The floor of a quadcopter's battery box carries a 9 kg battery, and a 10 kg payload hangs from it on posts. From its centre, X away from the door:

- Box panels, 1.5 mm thick, with 20 mm tabs: sides at (±74, ±101.25), back at (140.75, ±50).
- M3 into corner blocks: at Y −96.5, X −105, −30, 44, 119; at Y 96.5, X −119, −44, 30, 105. M3 into the door post: (−137.5, −96.5).
- Payload posts below: M3 at X ±5, ±70, ±80, Y ±108.
- Foam pads, 250 × 30 mm, at Y ±60.

Two 20 mm straps run lengthwise at Y ±22 and must hold packs 215 to 270 mm long, pushed against a stop at X 130. Air and water should pass through. 120 a year.

I choose 2 mm carbon-epoxy plate, routed. The battery's 90 N rests on the two pads, 41 mm inside the sides, so the floor bends with 45 × 41 = 1,850 N·mm. At its weakest section, through windows and strap slots, about 145 mm of width is left. That gives 1,850 / 97 = 19 MPa.

The floor measures 294 × 226 mm. It reaches past the sides so that the payload posts screw on outside the box, where their heads do not touch the pack.

Two windows of 68 × 66 mm between the pads save mass and let air and water through. A 32 mm rib stays between them.

Each strap has one rear slot at X 125 and three front slots at −125, −105 and −85, so it can come up close to the front of a long or a short pack. Tab slots have 0.2 mm of play and relieved corners, so the panels seat squarely.

CAD program (CadQuery, mm):

```python
"""Box floor."""

import cadquery as cq

PLATE_T, PANEL_T = 2, 1.5
M3_FREE = 3.2
TAB_L, TAB_PLAY, TAB_RELIEF = 20, 0.2, 1.7  # the tabs key the plates together against racking
TAB_SLOT_W = PANEL_T + TAB_PLAY
WINDOW_R = 8
BOX_X, BOX_Y = 144, 102
FLOOR_X, FLOOR_Y = 147, 113
BACK_X = 140
BACK_TABS = (-50, 50)
SIDE_TABS = (-74, 74)
BLOCK_AT = (-112, -37, 37, 112)
BLOCK_W = 8
BLOCK_STAGGER = 7
DOOR_POST_W = 8  # stiffens the side's edge, to which the door is latched
FLOOR_WINDOW_L, FLOOR_WINDOW_W, FLOOR_WINDOW_X = 68, 66, (-32, 68)
STRAP_W = 20
STRAP_X = 125
STRAP_Y = 22
STRAP_STEP = 20
KEEPER_HOLE = 8
POST_SCREWS = 10
POST_PITCH = 75
POST_Y = 108
DOOR_FACE = -BOX_X - PANEL_T
KEEPER_X = DOOR_FACE + KEEPER_HOLE


def grid(xs, ys):
    return [(x, y) for x in xs for y in ys]


def pair(pitch, middle=0):
    return (middle - pitch / 2, middle + pitch / 2)


HALVES = (1, -1)
FLOOR_BLOCKS = [
    (half * (x + BLOCK_STAGGER), half * (PANEL_T - BOX_Y + BLOCK_W / 2))
    for half in HALVES
    for x in BLOCK_AT
]
DOOR_POST = (KEEPER_X, PANEL_T - BOX_Y + DOOR_POST_W / 2)
POST_HOLES = [
    (x, y)
    for middle in (-POST_PITCH, 0, POST_PITCH)
    for x, y in grid(pair(POST_SCREWS, middle), (-POST_Y, POST_Y))
]


def tab_slot():
    """Its corners are relieved sideways, so that the tab bears on flat ends."""
    end, side = (TAB_L + TAB_PLAY) / 2, TAB_SLOT_W / 2
    middle, inner = end - TAB_RELIEF / 2, end - TAB_RELIEF
    outer = side + TAB_RELIEF / 2
    return (
        cq.Workplane("XY")
        .moveTo(-end, -side)
        .threePointArc((-middle, -outer), (-inner, -side))
        .lineTo(inner, -side)
        .threePointArc((middle, -outer), (end, -side))
        .lineTo(end, side)
        .threePointArc((middle, outer), (inner, side))
        .lineTo(-inner, side)
        .threePointArc((-middle, outer), (-end, side))
        .close()
        .extrude(PLATE_T)
    )


def box_slots():
    """The slots for the tabs of the box's sides and back"""
    side_slot = tab_slot()
    back_slot = side_slot.rotate((0, 0, 0), (0, 0, 1), 90)
    return [
        *(side_slot.translate((x, y, 0)) for x, y in grid(SIDE_TABS, pair(2 * BOX_Y - PANEL_T))),
        *(back_slot.translate((BACK_X + PANEL_T / 2, y, 0)) for y in BACK_TABS),
    ]


windows = (
    cq.Workplane("XY")
    .pushPoints(grid(FLOOR_WINDOW_X, [0]))
    .rect(FLOOR_WINDOW_L, FLOOR_WINDOW_W)
    .extrude(PLATE_T)
    .edges("|Z")
    .fillet(WINDOW_R)
)

part = (
    cq.Workplane("XY")
    .box(2 * FLOOR_X, 2 * FLOOR_Y, PLATE_T, centered=(True, True, False))
    .edges("|Z")
    .fillet(3)
)
for slot in box_slots():
    part = part.cut(slot)

result = (
    part.cut(windows)
    .pushPoints(grid([STRAP_X, *(k * STRAP_STEP - STRAP_X for k in range(3))], pair(2 * STRAP_Y)))
    .slot2D(STRAP_W + 1 + M3_FREE, M3_FREE, 90)
    .cutBlind(PLATE_T)
    .pushPoints([*FLOOR_BLOCKS, DOOR_POST, *POST_HOLES])
    .circle(M3_FREE / 2)
    .cutBlind(PLATE_T)
)
```
